Line current that has passed through a current transformer in a feeder protection relay must get back to the neighbouring terminal, at worst 500 A for 1 s, in air of up to 68 °C and through joints that do not rely on solder. Measured from the transformer's axis and the face of the card it stands on, the primary leg stands on the axis and the return leg 16 mm towards the terminals and 7.5 mm to the right, seen from above the card with the terminals nearest; both are 4 x 1 mm copper strips, already fixed, with their wide faces square to the terminals' direction and their ends 29.3 mm above the card. The link joining them, of which 40,000 are needed a year, must clear the transformer's cup, 29.3 mm across and 18.8 mm high, which surrounds the primary leg.

Two fixed legs, out of line by 7.5 mm, have to be joined for 500 A without solder. I stamp the link from 1 mm ETP copper, 4 mm wide like the legs: 500 / 4 = 125 A/mm², or about 108 K in the second, with its rising resistance counted. From 68 °C that ends near 176 °C, under the 200 °C usually allowed for bare copper in a short circuit. ETP copper also folds easily into a crimp.

Each end turns up and lies flat against its leg. Two ears, 5 mm high, close round the leg to a 0.4 mm seam, level with its end. The turned-up ends rise 7 mm from the strip's middle, which leaves room for a bend of 1 mm inside radius below the ears.

Between the ends the strip steps aside at about 40°. The corners are mitred, so it stays 4 mm wide and has no hot neck. They begin 2.8 mm from the leg's centre and the bend ends at 2.5 mm, so the bend runs straight across the strip. The flat part passes 3 mm above the cup.

The model, in OpenSCAD:

```openscad
// Return bar.

$fn = 96;

PITCH = 7.5;
BLADE_W = 4;
BLADE_T = 1;
BLADE_R = 1;
CUP_D = 28.6;
CUP_H = 18.8;
CT_Y = 34;
RETURN_Y = 18;
BAR_Z = CUP_H + 3.5;  // middle of the flat part, whose underside is 3 mm above the cup
BAR_LAP = 7;
BAR_KNEE = 3.5;
BARREL_H = 5;
BARREL_SEAM = 0.4;

// Section of a return bar (y, z): its ends are turned up along the two legs.
module strip(ct_y, t, r) {
    inset = r + t / 2;
    near = RETURN_Y + BLADE_T - ct_y;
    far = -BLADE_T;

    module core()
        translate([near + inset, BAR_Z + inset])
            square([far - near - 2 * inset, BAR_LAP]);

    difference() {
        offset(r = r + t) core();
        offset(r = r) core();
        // open the top, above the ends of the legs
        translate([near + inset - r, BAR_Z + inset])
            square([far - near - 2 * inset + 2 * r, 2 * BAR_LAP]);
    }
}

// A return bar from above (x, y): it steps one pole aside, and runs on straight at both ends.
module bar_outline(ct_y, run_on) {
    near = RETURN_Y - ct_y + BAR_KNEE;
    far = -BAR_KNEE;
    half = BLADE_W / 2;
    mitre = half * tan(atan2(PITCH, far - near) / 2);
    middle = [[PITCH, near - run_on, 0], [PITCH, near, mitre], [0, far, mitre], [0, far + run_on, 0]];
    polygon([
        for (side = [1, -1], i = [0:3])
            let (p = middle[side > 0 ? i : 3 - i])
                [p[0] + side * half, p[1] + side * p[2]]
    ]);
}

module slot(length, width) {
    hull()
        for (side = [-1, 1])
            translate([side * length / 2, 0])
                circle(d = width);
}

// Section of two ears, crimped round a leg.
module barrel() {
    difference() {
        slot(BLADE_W, 3 * BLADE_T);
        slot(BLADE_W, BLADE_T);
        translate([-BARREL_SEAM / 2, 0])
            square([BARREL_SEAM, 2 * BLADE_T]);
    }
}

module ears() {
    mirror([0, 0, 1])
        linear_extrude(BARREL_H)
            barrel();
}

union() {
    intersection() {
        rotate([90, 0, 90])
            linear_extrude(2 * CUP_D, center = true)
                strip(CT_Y, BLADE_T, BLADE_R);
        linear_extrude(BAR_Z + BAR_LAP)
            bar_outline(CT_Y, BAR_LAP);
    }
    translate([0, 0, BAR_Z + BAR_LAP]) {
        ears();
        translate([PITCH, RETURN_Y - CT_Y, 0])
            rotate([0, 0, 180])
                ears();
    }
}
```
